This hollow shaft rolls a welding robot's forearm through ±153°, at 39 N m rated and 98 N m peak, with up to 560 N m of tilt. Measured forward from the rear face of its 90 x 130 x 16 mm crossed-roller bearing, it meets a 70 mm lip seal from −45 to −37 mm, a 24-tooth pinion of module 1.25 from −29 to −12 mm, 71.25 mm off the axis and shifted by up to 0.2 mm until the mesh has 0.02 mm of backlash at its tightest, and at +16 mm a ring that clamps the inner race, with a 68 mm recess 4 mm deep, ten M6 screws on a 77 mm circle and an 85 x 2 mm O-ring. It goes in from the front through a 118 mm bore and runs in grease, cables fill the middle to 61 mm across, and 300 are needed a year.

The centre distance fixes the wheel: 2 x 71.25 / 1.25 − 24 = 90 teeth. Its 114.9 mm tip passes the 118 mm bore, so wheel and shaft can be one piece, with no joint to work loose. At peak the teeth carry 98 / 0.05625 = 1740 N over 14 mm.

I turn it from thick-walled 16MnCr5 tube with a 62 mm bore, then hob it and case-harden the teeth and the seal's track. Teeth, track, journal and spigot are then ground, as hardening can warp the wheel by more than the mesh's 0.02 mm of backlash.

A 98 mm shoulder backs the bearing. The front face stops 0.15 mm short of the inner race's face, so the ring clamps the race before it meets the shaft. A step in the rim of that face holds the O-ring, and a 67.98 mm spigot centres the ring.

Ten M6 threads, 13 mm deep, take the tilt: 4 x 560 / (10 x 0.077) = 2.9 kN on the most loaded screw.

The rear end is shaped to lead its seal on. The lip faces the grease, so it meets this end first, and a 0.8 mm chamfer at 45° would leave an edge 68.4 mm across that can catch and tear it. So the end has a 25° lead-in down to 66 mm, 4.3 mm long, with both edges rounded to 0.5 mm. It reaches only 1.3 mm past the seal's back, and the lip runs near the seal's front, on the full 70 mm.

CAD program (build123d, mm):

```python
"""J4 shaft, which rolls the forearm. Its axis is X, with +X forward; the rear face of its crossed-roller bearing lies at x = 329."""

import functools
import math
from typing import NamedTuple
from build123d import *

SHOULDER_X, SHOULDER_Z = 175, 494.6
UPPER_ARM = 730
ELBOW_OFFSET = 279
X = Vector(1, 0, 0)
SHOULDER = Pos(SHOULDER_X, 0, SHOULDER_Z)
ELBOW = SHOULDER * Pos(0, 0, UPPER_ARM)
ROLL = ELBOW * Pos(0, 0, ELBOW_OFFSET)
ALONG_X = Plane.YZ
CLOSE_PLAY = 0.02
GROOVE = (2.7, 1.5)  # width and depth of the recess for a 2 mm O-ring on a face: squeezed 25%, filled 78%
PITCH = {3: 0.5, 4: 0.7, 5: 0.8, 6: 1, 8: 1.25, 10: 1.5, 12: 1.75, 14: 2}
CLEARANCE = {3: 3.4, 4: 4.5, 5: 5.5, 6: 6.6, 8: 9, 10: 11, 12: 13.5, 14: 15.5}
COUNTERBORE = {3: 6.5, 4: 8, 5: 10, 6: 11, 8: 15, 10: 17.5, 12: 20, 14: 24}
HEAD = {3: (5.5, 2.5), 4: (7, 3), 5: (8.5, 4), 6: (10, 5), 8: (13, 6), 10: (16, 8), 12: (18, 10), 14: (21, 12)}  # ISO 4762: head, key
STOP_DOWEL = {8: (8.5, 12, 16), 10: (10.5, 16, 20)}  # by screw: bore, outside and length of the hardened hollow dowel round it, which takes a stop's blow
SLIDING_HOLE = {4: 4.8, 5: 5.8}  # by screw: ISO 273 coarse, for plates that are shifted before they are clamped; this shaft has none


def polar(radius, angle, centre=(0, 0)):
    return centre[0] + radius * math.cos(math.radians(angle)), centre[1] + radius * math.sin(math.radians(angle))


def ring(count, circle, start=0, centre=(0, 0)):
    return [polar(circle / 2, start + 360 * k / count, centre) for k in range(count)]


def on_x(x, points):
    return [Vector(x, a, b) for a, b in points]


def at_z(z):
    return Plane.XY.offset(z)


def band(circles, inset=0):
    """The face inside a band laid anticlockwise round circles (x, y, r); a negative r bends it inward, 0 is a corner."""
    circles = [(Vector(x, y), r - inset) for x, y, r in circles]
    normals = []
    for (a, ra), (b, rb) in zip(circles, circles[1:] + circles[:1]):
        normals.append(math.atan2((b - a).Y, (b - a).X) - math.acos((ra - rb) / (b - a).length))
    edges = []
    for k, (centre, r) in enumerate(circles):
        def spot(angle, centre=centre, r=r):
            return centre + Vector(math.cos(angle), math.sin(angle)) * r
        turn = (normals[k] - normals[k - 1]) % math.tau if r > 0 else -((normals[k - 1] - normals[k]) % math.tau)
        if r:
            edges.append(Edge.make_three_point_arc(spot(normals[k - 1]), spot(normals[k - 1] + turn / 2), spot(normals[k])))
        edges.append(Edge.make_line(spot(normals[k]), spot(normals[k], *circles[(k + 1) % len(circles)])))
    return Face(Wire(edges))


def rounded(corners, inset=0):
    """A polygon of corners (x, y) or (x, y, radius), listed anticlockwise."""
    circles = []
    for before, (x, y, *radius), after in zip(corners[-1:] + corners[:-1], corners, corners[1:] + corners[:1]):
        here, r = Vector(x, y), radius[0] if radius else 0
        a, b = (Vector(*before[:2]) - here).normalized(), (Vector(*after[:2]) - here).normalized()
        centre = here + (a + b).normalized() * (r / math.sin(math.acos(a.dot(b)) / 2)) if r else here
        circles.append((centre.X, centre.Y, r if b.cross(a).Z > 0 else -r))
    return band(circles, inset)


def disc(d, centre=(0, 0)):
    return Face(Wire.make_circle(d / 2, Plane((*centre, 0))))


def involute(module, teeth, backlash):
    """One flank from root to tip, as (radius, angle from the tooth's middle); 20 degree pressure angle."""
    pitch, pressure = module * teeth / 2, math.radians(20)
    base, root, tip = pitch * math.cos(pressure), pitch - 1.25 * module, pitch + module
    half = (math.pi * module / 2 - backlash) / (2 * pitch) + math.tan(pressure) - pressure
    low = max(base, root)
    flank = [(r, half - math.tan(a := math.acos(base / r)) + a) for r in (low + (tip - low) * t for t in (0, 0.25, 0.6, 1))]
    return flank if low == root else [(root, flank[0][1]), *flank]


def spur_outline(module, teeth, backlash):
    flank = involute(module, teeth, backlash)
    tooth = [(r, -a) for r, a in flank] + flank[::-1]
    return Face(Wire.make_polygon([polar(r, math.degrees(a) + 360 * k / teeth) for k in range(teeth) for r, a in tooth]))


def broken(profile, size=0.5):
    """A turned profile (radius, place along the axis), with a lead-in chamfer on each square outside corner."""
    points, out = [Vector(*p) for p in profile], []
    sense = sum(a.cross(b).Z for a, b in zip(points, points[1:] + points[:1]))
    for before, here, after in zip(points[-1:] + points[:-1], points, points[1:] + points[:1]):
        a, b = before - here, after - here
        square = here.X > 0 and abs(a.dot(b)) < 1e-6 and b.cross(a).Z * sense > 0
        cut = min(size, a.length * 0.3, b.length * 0.3)
        out += [here + a.normalized() * cut, here + b.normalized() * cut] if square else [here]
    return [(round(p.X, 4), round(p.Y, 4)) for p in out]


def turned(profile, plane=Plane.XY):
    """A profile (radius, height[, corner radius]) revolved about the plane's normal."""
    with BuildPart() as part:
        revolve(Plane(plane.origin, plane.x_dir, -plane.y_dir) * rounded(list(profile)), Axis(plane.origin, plane.z_dir))
    return part.part


def slab(sketch, plane, height, edge=0, draft=0):
    """A sketch extruded from a plane, narrowing by its draft, with a radius on the far edge."""
    face, way = plane * sketch, plane.z_dir * math.copysign(1, height)
    with BuildPart() as part:
        extrude(face if face.normal_at().dot(way) > 0 else -face, abs(height), taper=draft)
        if edge:
            fillet(part.faces().sort_by(Axis(plane.origin, way))[-1].edges(), edge)
    return part.part


def way_of(spot, way):
    return (spot * Pos(way)).position - spot.position


class Holes(NamedTuple):
    """Like holes. points: their mouths; way: out of the metal; steps: (diameter, depth); over: cleared above the mouth."""
    points: list
    way: Vector
    steps: list
    pitch: float = 0  # the last step but one is tapped
    fit: bool = False  # H7: reamed or bored
    lead: float = 0  # chamfer at the mouth
    over: float = 0
    point: float = 0  # height of the drill's cone, where it is drawn

    def seen_from(self, frame, own):
        """The same holes for a piece that is drawn about another origin."""
        move = frame.inverse() * own
        return self._replace(points=[(move * Pos(p)).position for p in self.points], way=way_of(move, self.way))

    def reversed(self):
        return self._replace(points=[p - self.way * self.steps[-1][1] for p in self.points], way=-self.way)

    def solids(self):
        r, top = self.steps[0][0] / 2, 0
        profile = [(0, self.over), (r + self.lead, self.over)]
        if self.lead:
            profile += [(r + self.lead, 0)] * bool(self.over) + [(r, -self.lead)]
        for k, (d, depth) in enumerate(self.steps):
            if depth > top:
                profile += [(d / 2, -top)] * bool(k) + [(d / 2, -depth)]
                top = depth
        cutter = turned((profile + [(0, -top - self.point)])[::-1])
        return [Plane(p, z_dir=self.way).location * cutter for p in self.points]

    def threads(self):
        d, depth = self.steps[-2]
        return [{"male": False, "d": d, "pitch": self.pitch, "from": list(p), "to": list(p - self.way * depth)} for p in self.points]


def tapped(points, way, size, depth, through=False, pitch=None, spot=None):
    pitch = pitch or PITCH[size]
    steps = [(size, depth), (round(size - pitch + 0.001, 1), depth if through else depth + 2 * pitch)]
    return Holes(points, way, [spot] + steps if spot else steps, pitch, over=4 if spot else 0)


def dowel_holes(points, way, d, depth):
    return Holes(points, way, [(d, depth), (d - (0.2 if d < 13 else 0.5), depth + 1.5)], fit=True, lead=0.3)


class Screws(NamedTuple):
    """Like screws. points: where they enter their threads; way: toward the heads; grip: what lies under a head."""
    frame: Location
    size: int
    length: int
    points: list
    way: Vector
    grip: float
    countersunk: bool = False

    def clear(self, sunk=0, over=0):
        steps = [(COUNTERBORE[self.size], sunk)] * bool(sunk) + [(CLEARANCE[self.size], self.grip + sunk)]
        lead = (2.24 * self.size - CLEARANCE[self.size]) / 2 if self.countersunk else 0
        return Holes([p + self.way * (self.grip + sunk) for p in self.points], self.way, steps, lead=lead, over=over)

    def tap(self, through=0):
        return tapped(self.points, self.way, self.size, through or math.ceil(self.length - self.grip + 1.5 * PITCH[self.size]), bool(through))

    def sliding(self):
        return self.clear()._replace(steps=[(SLIDING_HOLE[self.size], self.grip)])

    def dowel_seats(self, side=1):
        """For a hollow dowel round each screw: in the piece with the threads, or with side -1 in the piece that they hold."""
        _, outside, length = STOP_DOWEL[self.size]
        return dowel_holes(self.points, self.way * side, outside, length / 2 + 0.5)._replace(point=0.18 * outside)

    def hollow_dowels(self):
        bore, outside, length = STOP_DOWEL[self.size]
        dowel = turned(broken([(bore / 2, -length / 2), (outside / 2, -length / 2), (outside / 2, length / 2), (bore / 2, length / 2)]))
        return [self.frame * place(p, self.way) * dowel for p in self.points]

    def moved(self, frame, spot):
        """The screws of a piece that stands at a spot in a frame."""
        return self._replace(frame=frame, points=[(spot * Pos(p)).position for p in self.points], way=way_of(spot, self.way))

    def copies(self):
        screw = make_countersunk_screw(self.size, self.length) if self.countersunk else make_cap_screw(self.size, self.length)
        return [self.frame * Plane(p + self.way * self.grip, z_dir=self.way).location * screw for p in self.points]


def drill(*groups):
    """Takes holes out of the part that is being built."""
    for holes in groups:
        add(holes.solids(), mode=Mode.SUBTRACT)


def place(point, way, x_dir=None):
    return Plane(origin=Vector(point), x_dir=x_dir, z_dir=way).location


def hex_socket(key, top, depth):
    return slab(Face(Wire.make_polygon(ring(6, key / math.cos(math.pi / 6)))), at_z(top), -depth)


@functools.cache
def make_cap_screw(size, length):
    (head, key), tip = HEAD[size], min(0.12 * size, 0.6)
    with BuildPart() as part:
        add(turned([(0, -length), (size / 2 - tip, -length), (size / 2, tip - length), (size / 2, 0), (head / 2, 0), (head / 2, 0.9 * size), (head / 2 - 0.09 * size, size), (0, size)]))
        add(hex_socket(key, size, 0.55 * size), mode=Mode.SUBTRACT)
    return part.part


@functools.cache
def make_countersunk_screw(size, length):
    with BuildPart() as part:
        add(turned([(0, -length), (0.38 * size, -length), (size / 2, 0.12 * size - length), (size / 2, -0.62 * size), (1.12 * size, 0), (0, 0)]))
        add(hex_socket(0.625 * size, 0, 0.45 * size), mode=Mode.SUBTRACT)
    return part.part


def cut_teeth(module, teeth, backlash, start, end, plane=Plane.XY):
    """Takes the tooth gaps out of the part that is being built."""
    add(slab(disc(module * (teeth + 4)) - spur_outline(module, teeth, backlash), plane.offset(start), end - start), mode=Mode.SUBTRACT)


J4_LEDGE = 289
J4_MODULE = 1.25
J4_TEETH = 90
J4_BACKLASH = 0.01
J4_BEARING = (90, 130, 16)
J4_SEAT = 329
DRIVE_PLATE_THICK = 9.5
DRIVE_PLATE_FACE = J4_LEDGE - DRIVE_PLATE_THICK
CLAMP_GAP = 0.15  # what clamps a ring of a crossed-roller bearing stands so far off its own seat
J4_BORE = 62
J4_GEAR_X = (302, 316)
J4_REAR_SEAL = (70, 85, 8)
SEAL_LEAD_IN = (66, 4.3, 0.5)  # the 25 degree slope over which the rear seal's lip is pushed on: diameter at the shaft's end, length, radius of its edges
J4_BEARING_FACE = J4_SEAT + J4_BEARING[2]
J4_SHAFT_FACE, J4_SPIGOT = J4_BEARING_FACE - CLAMP_GAP, (68, 4)
RING_SCREWS = Screws(ROLL, 6, 35, on_x(J4_SHAFT_FACE, ring(10, 77)), X, 24 + CLAMP_GAP)
ROLL_O_RING_X = J4_BEARING_FACE - GROOVE[1]


def j4_shaft_profile():
    (near, far), tip, tail, journal, spigot = J4_GEAR_X, J4_MODULE * (J4_TEETH + 2) / 2 - 0.05, J4_REAR_SEAL[0] / 2, J4_BEARING[0] / 2 - 0.005, (J4_SPIGOT[0] - CLOSE_PLAY) / 2
    start, end = DRIVE_PLATE_FACE + 1.5, J4_SHAFT_FACE + J4_SPIGOT[1]
    outline = broken([(J4_BORE / 2, start), (tail, start), (tail, near), (tip, near), (tip, far), (49, far), (49, J4_SEAT), (journal, J4_SEAT),
                      (journal, ROLL_O_RING_X), (journal - GROOVE[0], ROLL_O_RING_X), (journal - GROOVE[0], J4_SHAFT_FACE), (spigot, J4_SHAFT_FACE), (spigot, end), (J4_BORE / 2, end)], 0.8)
    small, length, edge = SEAL_LEAD_IN
    outline[2:4] = [(small / 2, start, edge), (tail, start + length, edge)]  # the lead-in, in place of the chamfer on the tail's outer corner
    return outline


with BuildPart() as part:
    add(turned(j4_shaft_profile(), ALONG_X))
    cut_teeth(J4_MODULE, J4_TEETH, J4_BACKLASH, *J4_GEAR_X, ALONG_X)
    drill(RING_SCREWS.tap())

result = part.part
```
